An indoor delivery robot, 108 kg loaded, needs a level base that joins its running gear, battery and frame; 1,000 a year. From the floor midway between the drive wheels (x right, y back, mm), its underside lies 70 high and it takes M10 castor stems at (±120, −180) , up to 530 N each, and (±120, 172), up to 490 N each; suspension blocks at (±160, −130), each with M5 at (±24, ±13) and 4 mm dowels at (±24, 0); M6 posts at (±165, ±160), (±128, −62), (±160, 42); M5 screws of battery tray and strap at (±106, ±12), (±106, ±105); M4 at (±45, −190), (±68, −215), (±134, 109); M3 at (±70.5, 141.5), (±70.5, 232.5); and M4 cover screws along y at (±135, 212), 90 high. The covers round it are 494 wide and 508 long inside at its height, and the front one, the bumper, moves back 5. A 180 × 250 battery, with sockets 4 proud of its back, leaves downward through the middle; 165 × 48 wheels at x = ±205, their 32 × 44 clamps at x = ±160, motor cables at x = ±122, a 14 mm hose at (127, −36) and leads at (±125, −94), (40, −155) pass through.

Nearly everything here is a hole in one plane, so I cut the part from sheet: mild steel S235, laser-cut, with only two tabs bent up for the cover screws. That needs no tooling at 1,000 a year.

I choose 5 mm. It carries the castor and suspension loads, and an M5 thread cut straight into it gets six turns, so the battery's screws need no nuts. The dowel holes are reamed in a jig, because they set the wheels parallel.

The battery's window is 183 × 262 mm, which leaves 1.5 mm at each side and 6 at each end; at the back the battery's sockets take 4 of these. The wheel windows run out through the flanks, and smaller ones inboard let the clamps swing down. Between the battery's window and the cable slots a web of 27.5 mm remains. The hose gets a 16 mm hole, and the leads get 12 mm holes for rubber grommets. Powder coating protects the steel from wet floors. The threads and dowel holes are plugged for it, as a coat of 0.06 mm or more would use up the dowels' play of 0.03.

The model, in CadQuery:

```python
"""Chassis plate."""

import math
import cadquery as cq

LEAN = math.tan(math.radians(1.5))  # the outline narrows by so much toward front and rear
CHASSIS_Z, CHASSIS_T = 70, 5  # the plate's underside above the floor, and its thickness
BASE_POSTS = [(sx * x, y) for sx in (-1, 1) for x, y in ((165, -160), (128, -62), (160, 42), (165, 160))]  # close to the castors, and on both sides of each wheel's springs
TAIL_SCREWS = [(135, 90, 212), (135, 167, 212)]  # cover screws along y: x, z, and the y of the tab's outer face; this plate carries only the first
TAB_W, TAB_TIP = 20, 8
BOND = 0.03  # play of the dowels in their holes
CLEAR = {3: 3.4, 4: 4.5, 5: 5.5, 6: 6.6, 8: 8.4, 10: 10.5}
WHEEL_D, WHEEL_W, WHEEL_X = 165, 48, 205  # 6.5 inch hub motors
SWING_X = 160
SWING_L = 130
YOKE_SCREW = (13, 24)
DOWEL = (4, 8)
CLAMP = (32, 44, 25)
YOKES = [(side * SWING_X, -SWING_L) for side in (-1, 1)]
FRONT_CASTORS = [(-120, -180), (120, -180)]
REAR_CASTORS = [(-120, 172), (120, 172)]
CASTORS = FRONT_CASTORS + REAR_CASTORS
NOSE_SCREW = (68, -215)
DRAIN_AT = (127, -36)
HOSE_HOLE = 16
BATTERY = (180, 250, 110)
TRAY_SCREWS = [(106, y) for y in (-105, -12, 12, 105)]
POWER_BOARD = (150, 100)
POWER_AT = (0, 187)
BOARD_EDGE = 4.5
MAGNET_AT, MAGNET_PITCH = (0, -190), 90
DUCT_D = 12
LIGHT_DUCT, MAGNET_DUCT = (125, -94), (40, -155)
HUB_SLOT_X = 134
HUB_SLOT = (30, 14)
HUB_CABLE_X = 122
CLIP_Y = 109
CLIP_REACH = 12
CLIPS = [(side * (HUB_CABLE_X + CLIP_REACH), CLIP_Y) for side in (-1, 1)]


def both(spots):
    """The given spots on the right, and their mirror images."""
    return [(side * x, *rest) for x, *rest in spots for side in (-1, 1)]


def plan_outline(half, front, rear, n_front=2.7, n_rear=2.7):
    """A plate's outline inside the covers, in sixteen arcs."""
    points = []
    for k in range(33):
        c, s = math.cos(k * math.pi / 16), math.sin(k * math.pi / 16)
        depth, n = (rear, n_rear) if s > 0 else (front, n_front)
        r = (abs(c) ** n + abs(s) ** n) ** (-1 / n)
        points.append((round(r * c * (half - LEAN * abs(depth * r * s)), 1), round(depth * r * s, 1)))
    outline = cq.Workplane("XY", origin=(0, 0, CHASSIS_Z)).moveTo(*points[0])
    for k in range(0, 32, 2):
        outline = outline.threePointArc(points[k + 1], points[k + 2])
    return outline.close()


def window(width, height, radius, spots):
    """Cutter for openings with rounded corners."""
    return (
        cq.Workplane("XY", origin=(0, 0, CHASSIS_Z))
        .pushPoints(spots)
        .rect(width, height)
        .extrude(CHASSIS_T)
        .edges("|Z")
        .fillet(radius)
    )


def screw_tab(x, z, y, low, t):
    """The tab of a plate that reaches a cover's screw, bent square with inner radius t. Gives the tab, and the notch that frees it."""
    bend_y, bend_z = y - 2 * t, low + 2 * t
    s = math.sqrt(0.5)
    leg = (
        cq.Workplane("YZ", origin=(x, 0, 0))
        .moveTo(bend_y, low)
        .threePointArc((bend_y + 2 * t * s, bend_z - 2 * t * s), (y, bend_z))
        .lineTo(y, z + TAB_TIP)
        .lineTo(y - t, z + TAB_TIP)
        .lineTo(y - t, bend_z)
        .threePointArc((bend_y + t * s, bend_z - t * s), (bend_y, low + t))
        .close()
        .extrude(TAB_W / 2, both=True)
        .edges("|Y and >Z")
        .fillet(3)
    )
    notch = cq.Workplane("XY", origin=(x, bend_y, low - 1)).box(TAB_W + 2 * t, 120, t + 2, centered=(True, False, False))
    return leg, notch


def grid(at, pitch):
    return [(at[0] + sx * pitch[0] / 2, at[1] + sy * pitch[1] / 2) for sx in (-1, 1) for sy in (-1, 1)]


def board_holes(size, at=(0, 0)):
    return grid(at, (size[0] - 2 * BOARD_EDGE, size[1] - 2 * BOARD_EDGE))


def skirt_screws(level):
    return both([TAIL_SCREWS[level]])


YOKE_HOLES = [spot for at in YOKES for spot in grid(at, (2 * YOKE_SCREW[1], 2 * YOKE_SCREW[0]))]
YOKE_DOWELS = [(x + side * YOKE_SCREW[1], y) for x, y in YOKES for side in (-1, 1)]
MAGNET_SCREWS = both([(MAGNET_PITCH / 2, MAGNET_AT[1])])
NOSE_HOLES = both([NOSE_SCREW])
CHASSIS_DUCTS = [*both([LIGHT_DUCT]), MAGNET_DUCT]

plate = (
    plan_outline(244, 246, 249)
    .extrude(CHASSIS_T)
    .cut(window(BATTERY[0] + 3, BATTERY[1] + 12, 3, [(0, 0)]))  # the battery drops out with its tray
    .cut(window(WHEEL_W + 56, WHEEL_D + 12, 6, both([(WHEEL_X + 25, 0)])))
    .cut(window(CLAMP[0] + 32, CLAMP[1] + 22, 4, both([(SWING_X + 12, -7)])))  # the carrier's tail and its clamp swing down through here
    .pushPoints(both([(HUB_SLOT_X, 0)]))  # room for the motor cables
    .slot2D(*HUB_SLOT)
    .cutBlind(CHASSIS_T)
)
for d, spots in (
    (CLEAR[10], CASTORS),
    (CLEAR[5], YOKE_HOLES),
    (CLEAR[6], BASE_POSTS),
    (HOSE_HOLE, [DRAIN_AT]),
    (CLEAR[4], MAGNET_SCREWS + NOSE_HOLES),
    (5, both(TRAY_SCREWS)),
    (4, CLIPS),
    (3, board_holes(POWER_BOARD, POWER_AT)),
    (DUCT_D, CHASSIS_DUCTS),
    (DOWEL[0] + BOND, YOKE_DOWELS),
):
    plate = plate.pushPoints(spots).circle(d / 2).cutBlind(CHASSIS_T)

# a rear cover's screw finds its thread in the tab
for x, z, y in skirt_screws(0):
    leg, notch = screw_tab(x, z, y, CHASSIS_Z, CHASSIS_T)
    thread = cq.Workplane("XZ", origin=(x, y, z)).circle(4 / 2).extrude(6)
    plate = plate.cut(notch).union(leg).cut(thread)

result = plate
```
